- Steering arm of a model truck's servo. It rides on a sprung cam hub, lifts 2.7 and turns 47° each way when a wheel is struck.
- Datum: shaft axis, arm's lowest face at rest; arm toward −y; mm.
- Hub: acetal, 9.4 across, two valleys on ±x. From each valley's middle the rim lies at z −0.15 to 6°, then rises 0.085 a degree to z 1.45 at 25°. Beyond, it rises 0.05 a degree to z 3.7 in front, and to z 3.8 at 72° behind. There a stop tooth, 36° wide, reaches z 5.45.
- Hub's core: 6.8 to z 0.45; above it a 4.0 post, and round that the rim is bored 7.45.
- Spring: 7.2 outside, 10 long at rest under a washer at z 12.2; 46 to 71 N.
- Ball stud: M2.5 × 5.7, flange 7.4 at z 0, 18.2 from the axis; ball at z −5.2.
- A 22 mm throw should also be possible.
- Strike at full lock: 35 N at the ball, 28 of it along the arm.
- 100,000 yearly.

A load hung 5.2 below the arm bends and twists it, so I want stiffness: glass-filled nylon, moulded.

Round the shaft, a skirt ends in two lobes that match the hub's seats, so faces bear and not edges. A ring 1.6 thick spans the lobes, carries the spring at z 2.2 and slides on the post. The spring stands in a 7.45 well.

Behind, a recess clears the stop tooth. Its wall leans 15°, so a tilted arm still drops back over the tooth.

The neck starts at z 4.0, just above the hub's front crest. It is 8.8 wide and 3.4 deep, with a pocket between two rails. In a strike, 28 N × 10.4 mm over a section modulus of 6.7 mm³ gives about 45 MPa.

At the tip the arm is 7.4 deep, so the whole M2.5 thread is held. That hole is cored, then tapped, and opened to 2.9 above the stud's end. A plain 2.2 hole at 22 mm, which narrows to 2.05 at the underside, serves the longer throw once it is tapped M2.5.

The model, in build123d:

```python
"""Saver arm."""

from build123d import *

DRAFT = 0.6  # draft of a moulded wall where no other is given
LEAD_IN = 0.3  # chamfer of bores and spigots
TOP_DRAFT = 1
FINE_LEAD_IN = 0.2
HUB_D = 9.4
CORE_D = 6.8
GUIDE_D = 4
GUIDE_PLAY = 0.15
ARM_H = 7.4
ARM_W = 8.8
NECK_T = 3.4
ARM_EDGE = 0.6
CAP_H, CAP_STEP = 0.85, 0.15  # the top stands out over the walls at the parting
RING_D, RING_Z, RING_H, RING_EDGE = 11.2, 4.5, 2.5, 0.8
WELL_D, POCKET_W, POCKET_DEPTH = 7.45, 6.3, 1.6
WELL_DEPTH, WELL_FLOOR, WELL_FLOOR_D = 5.2, 1.6, 7.3  # the floor is a ring that carries the spring from lobe to lobe
STUD_REACH, STUD_MOUTH_D, OUTER_REACH, OUTER_HOLE_D = 18.2, 2.9, 22, 2.2
YIELD, SEAT_ANGLE, SEAT_RISE, RAMP_RISE = 47, 10, 0.085, 0.05
LOBE_TIP, LOBE_BAND, CREST_ANGLE = 3, 12, 70  # the arm's lobe: half its flat tip, and the band that slides on the ramp
CAM_GAP, STOP_FACE = 0.15, 1.3  # at rest the arm sits on the seats alone
RECESS_LEAN = 15
LIFT = SEAT_ANGLE * SEAT_RISE + (YIELD - SEAT_ANGLE) * RAMP_RISE
SEAT_FROM, SEAT_TO = LOBE_TIP + LOBE_BAND, LOBE_TIP + LOBE_BAND + SEAT_ANGLE
SEAT_LOW = LOBE_BAND * RAMP_RISE
SEAT_HIGH = SEAT_LOW + SEAT_ANGLE * SEAT_RISE
CREST, TOOTH = SEAT_HIGH + (CREST_ANGLE - SEAT_TO) * RAMP_RISE, SEAT_HIGH + LIFT + STOP_FACE
OVERRUN = CAM_GAP / (SEAT_RISE - RAMP_RISE)
ARM_TRACK = [(-90, CREST + CAM_GAP), (-CREST_ANGLE, CREST + CAM_GAP), (-SEAT_TO - OVERRUN, SEAT_HIGH + OVERRUN * SEAT_RISE), (-SEAT_FROM, SEAT_LOW),
             (-LOBE_TIP, 0), (LOBE_TIP, 0), (SEAT_FROM, SEAT_LOW), (SEAT_TO, SEAT_HIGH), (SEAT_TO, TOOTH + CAM_GAP - LIFT),
             (SEAT_TO + YIELD - 1, TOOTH + CAM_GAP), (90, TOOTH + CAM_GAP)]
STUD_THREAD = 2.5
STUD_THREAD_L = 5.7


def drafted(sketch, z0, z1, angle=DRAFT, mode=Mode.ADD, end_r=0):
    """Extrudes a sketch from z0 to z1, up or down, narrowing by the draft angle as it goes; end_r rounds its far end."""
    start = Plane((0, 0, z0), z_dir=(0, 0, z1 - z0))
    for face in sketch.faces():
        with BuildPart(mode=Mode.PRIVATE) as prism:
            extrude(face.moved(Location((0, 0, z0))), amount=abs(z1 - z0), dir=start.z_dir)
            if angle:
                draft(prism.faces().filter_by(Plane.XY, reverse=True), start, angle)
            if end_r:
                fillet(rim_at(prism, z1), end_r)
        add(prism.part, mode=mode)


def discs(d, *centres):
    """Circles about the given centres, or one about the origin."""
    with BuildSketch(mode=Mode.PRIVATE) as sketch:
        with Locations(*centres or [(0, 0)]):
            Circle(d / 2)
    return sketch.sketch


def lead_in(d, at, z, way, size=LEAD_IN):
    """Chamfers the mouth of a bore that runs from z up (way 1) or down (way -1)."""
    with Locations(Plane((*at, z), z_dir=(0, 0, way))):
        Cone(d / 2 + size, d / 2 - 0.1, size + 0.1, align=(Align.CENTER, Align.CENTER, Align.MIN), mode=Mode.SUBTRACT)


def rim_at(part, z):
    """The outer edges of the largest level face at z."""
    return part.faces().filter_by(Plane.XY).filter_by_position(Axis.Z, z - 0.01, z + 0.01).sort_by(SortBy.AREA)[-1].outer_wire().edges()


def cam(track):
    """The ring that lies under a track of the saver and its mirror image; each flank is lofted through radial sections."""
    inner, outer, foot = CORE_D / 2 - 0.4, HUB_D / 2 + 0.4, -2

    def section(angle, z):
        with BuildSketch(Plane.XZ.rotated((0, 0, angle)), mode=Mode.PRIVATE) as radial:
            Polygon((inner, foot), (outer, foot), (outer, z), (inner, z), align=None)
        return radial.sketch.face()

    with BuildPart(mode=Mode.PRIVATE) as ring:
        for (a0, z0), (a1, z1) in zip(track, track[1:]):
            if z0 == z1:
                revolve(section(a0, z0), Axis.Z, a1 - a0)
            elif a1 > a0:
                loft([section(a0 + (a1 - a0) * k / 6, z0 + (z1 - z0) * k / 6) for k in range(7)])
        mirror(about=Plane.YZ)
    return ring.part


stud_hole = STUD_THREAD

neck, floor = ARM_H - NECK_T, ARM_H - WELL_DEPTH - WELL_FLOOR
stud, outer = (0, -STUD_REACH), (0, -OUTER_REACH)
with BuildPart() as arm:
    with BuildSketch(mode=Mode.PRIVATE) as beam:
        with Locations((0, -OUTER_REACH / 2)):
            SlotCenterToCenter(OUTER_REACH, ARM_W, rotation=90)
    drafted(beam.sketch, ARM_H, neck, TOP_DRAFT)
    drafted(offset(beam.sketch, CAP_STEP, mode=Mode.PRIVATE), ARM_H, ARM_H - CAP_H, 0)
    with BuildSketch(mode=Mode.PRIVATE) as tip:
        with Locations((0, -(STUD_REACH + OUTER_REACH) / 2)):
            SlotCenterToCenter(OUTER_REACH - STUD_REACH, ARM_W, rotation=90)
    drafted(tip.sketch, ARM_H, 0, TOP_DRAFT)
    fillet(rim_at(arm, ARM_H), ARM_EDGE)

    # Ring, and a skirt that the cam's track leaves as two lobes
    with BuildPart():
        drafted(discs(RING_D), RING_Z, RING_Z + RING_H, 0)
        fillet(edges().group_by(Axis.Z)[-1], RING_EDGE)
    drafted(discs(HUB_D), RING_Z, -CAM_GAP)
    with BuildPart(mode=Mode.SUBTRACT):
        add(cam(ARM_TRACK))
        drafted(discs(HUB_D + 0.1), TOOTH + CAM_GAP, -1, -RECESS_LEAN, Mode.INTERSECT)

    # Pocket between two rails; between them the well's rim lies as low as the ring
    with BuildSketch(mode=Mode.PRIVATE) as pocket:
        with Locations((0, -STUD_REACH / 2)):
            Rectangle(POCKET_W, STUD_REACH)
        add(discs(ARM_W, stud), mode=Mode.SUBTRACT)
    drafted(pocket.sketch, ARM_H, RING_Z + RING_H, 0, Mode.SUBTRACT)
    drafted(pocket.sketch - discs(HUB_D), ARM_H, ARM_H - POCKET_DEPTH, 0, Mode.SUBTRACT)

    # Well for the spring, whose floor hangs on the lobes; bores for the hub's core and post
    drafted(discs(WELL_FLOOR_D), floor, floor + WELL_FLOOR, 0)
    drafted(discs(WELL_D), floor + WELL_FLOOR, ARM_H, -DRAFT, Mode.SUBTRACT)
    drafted(discs(CORE_D + GUIDE_PLAY), -CAM_GAP, floor, 0, Mode.SUBTRACT)
    drafted(discs(GUIDE_D + GUIDE_PLAY), floor, ARM_H, 0, Mode.SUBTRACT)
    lead_in(GUIDE_D + GUIDE_PLAY, (0, 0), floor, 1, FINE_LEAD_IN)
    # Holes for the stud, opened out above its tip, and for a longer throw
    drafted(discs(stud_hole, stud), ARM_H, 0, 0, Mode.SUBTRACT)
    drafted(discs(STUD_MOUTH_D, stud), ARM_H, STUD_THREAD_L, mode=Mode.SUBTRACT)
    drafted(discs(OUTER_HOLE_D, outer), ARM_H, 0, mode=Mode.SUBTRACT)

result = arm.part
```
